- Closes the far side of the connection box in a wire feeder. Parts at welding potential lie behind it, and it must come off for service.
- Datum: x back from the front sheet's face, y toward the far side, z up from the deck.
- Front sheet: 3 mm thick, far edge at y = 169, top at z = 224.
- Carrying wall: starts at x = 68, far face at y = 148, front corner up to z = 244. Two M6 screws of the wire drive pass it at x = 83, z = 68 and 148.
- Box roof ends at y = 166.
- Keep clear of a 22 mm post centred on x = 0, y = 180, which bends back from z = 212, and of a 30 mm tube along x, centred on y = 180, whose top is at z = 52. The tube lies on the feeder's floor sheet, whose top is at z = 22.
- No load but hands and knocks; spatter.
- 150 a year.

What has to be closed lies in two planes: the box's open side near y = 167 and the wall at y = 148. One strip of 1.5 mm DC01 with two opposite bends joins them by a 19 mm step, so no separate bracket is needed.

The outer part runs at y = 167 to 168.5. That leaves 1 mm to the roof's edge, about 1 mm to the straight post and 0.5 mm to its bend. Up to z = 224 the front sheet's edge still covers it; the top 20 mm stand above that sheet. It starts 0.5 mm behind that sheet, so it slides in without scraping the paint.

The rear part lies flat on the wall and ends at x = 93. Its two 6.6 mm holes use the wire drive's own screws, so the lid needs no threads or nuts of its own.

In height it runs from z = 53, just above the tube, to 244, level with the wall's corner.

The lid alone does not shut this side fully: under the step, between wall and tube, it leaves a hole 17 mm wide and 31 mm high, and a finger can pass that toward parts at welding potential. A tongue on the lid would catch behind the tube when the lid comes off. So the feeder's designer is asked for a piece of 1.5 mm sheet, 16 mm wide and 30 mm high, welded upright on the floor sheet at x = 68, against the wall's far face. It ends at y = 164 and z = 52, 1 mm from the tube and 1 mm under the lid. Above and below the tube's round flank, openings of about 6 mm remain, too narrow for a 12 mm finger. The lid shuts this side only with that piece in place.

The model, in build123d:

```python
"""Feeder lid."""

from build123d import *

CLEAR = {2.5: 2.9, 3: 3.4, 4: 4.5, 5: 5.5, 6: 6.6, 8: 9, 10: 11}
SKIN = 1.5
BEND_R = 1.5
FEEDER_W = 180
WALL_Y = 145
WALL_T = 3
FRONT_BOX_L, LID_Y, LID_ZS, LID_END = 68, 167, (53, 244), 93  # the box behind the sockets is shut on its far side by a lid under two of the drive's screws
DRIVE_AT = (158, 108)
MOTOR_SCREWS = ((-44, 100), (36, 100))
UP = (Align.CENTER, Align.CENTER, Align.MIN)
CUT = Mode.SUBTRACT


def corners(dx, dy, x=0, y=0):
    return [(x + i * dx / 2, y + j * dy / 2) for i in (-1, 1) for j in (-1, 1)]


def rounds(d, z0, z1, at=((0, 0),), mode=Mode.ADD, on=Plane.XY):
    """Bosses or holes of diameter d from z0 to z1 over a plane."""
    with Locations(*[on.location * Pos(x, y, min(z0, z1)) for x, y in at]):
        Cylinder(d / 2, abs(z1 - z0), align=UP, mode=mode)


def bent_strip(path, thickness, z0, z1):
    """An upright sheet whose middle follows a path."""
    with BuildPart() as strip:
        with BuildSketch(Plane(path @ 0, (0, 0, 1), path % 0)), Locations(((z0 + z1) / 2, 0)):
            Rectangle(z1 - z0, thickness)
        sweep(path=path)
    return strip.part


def drive_screws():
    return corners(150, 80, *DRIVE_AT) + [(DRIVE_AT[0] + x, DRIVE_AT[1] + y) for x, y in MOTOR_SCREWS]


def lid_path():
    outer, inner, step = LID_Y + SKIN / 2, WALL_Y + WALL_T + SKIN / 2, FRONT_BOX_L + SKIN / 2
    with BuildLine() as path:
        FilletPolyline((WALL_T + 0.5, outer), (step, outer), (step, inner), (LID_END, inner), radius=BEND_R + SKIN / 2)
    return path.wire()


with BuildPart() as lid:
    add(bent_strip(lid_path(), SKIN, *LID_ZS))
    rounds(CLEAR[6], 0, -FEEDER_W, drive_screws()[:2], CUT, Plane.XZ)

result = lid.part
```
